- Running surface of a small wheel; eight carry a table tennis table across hall floors and over 5 mm door strips.
- Datum: the wheel's axis and mid-plane.
- The axle is 70 mm above the floor.
- Hub, in PP: rim 114 mm across and 20 mm wide. A flange in the mid-plane stands 7 mm out from the rim, 4.8 mm thick at its root and 3 mm at its edge.
- On the inner side, the end of a brake bar passes 11.7 mm from the mid-plane.
- Load: 550 N on one wheel when somebody sits on the table. The wheel also has to swivel on the spot under the table's weight.
- The tyre must not creep round or come off sideways.
- 160,000 a year.

At 160,000 a year, fitting loose tyres by hand makes no sense. I mould this one in TPE straight over the finished hub. The material closes round the hub's flange on both sides, and this keeps the tyre from coming off sideways. A TPE grade that bonds to PP stops it creeping round.

The outside diameter is 140 mm, given by the axle height. That leaves 13 mm of rubber above the rim and 6 mm above the flange, so the hard edge stays well below the tread.

The width is 22 mm. It covers the 20 mm rim and still passes the brake bar with 0.7 mm to spare. The tread is slightly crowned, 0.8 mm lower toward the shoulders, and the shoulders are rounded to 7 mm. The wheel therefore stands on a narrow band near its middle, which eases swivelling on the spot.

The part in FreeCAD (millimetres):

```python
"""Tyre."""

import FreeCAD as App
import Part
from FreeCAD import Vector

WHEEL_R = 70
WHEEL_W = 22
RIM_R = 57
TYRE_KEY = ((RIM_R, 2.4), (RIM_R + 7, 1.5))

SHOULDER_R = WHEEL_R - 0.8

half = [(RIM_R - 0.2, WHEEL_W / 2 - 1), (RIM_R + 2, WHEEL_W / 2), (SHOULDER_R, WHEEL_W / 2 - 0.5), (WHEEL_R, 1.6)]
key = list(TYRE_KEY[::-1])

profile = key + half + [(r, -z) for r, z in (key + half)[::-1]]
wire = Part.makePolygon([Vector(r, 0, z) for r, z in profile + profile[:1]])
tyre = Part.Face(wire).revolve(Vector(0, 0, 0), Vector(0, 0, 1), 360)

shoulders = [
    e for e in tyre.Edges
    if isinstance(e.Curve, Part.Circle) and abs(e.Curve.Radius - SHOULDER_R) < 1e-4
]
tyre = tyre.makeFillet(7, shoulders)

result = tyre
Part.show(result)
```
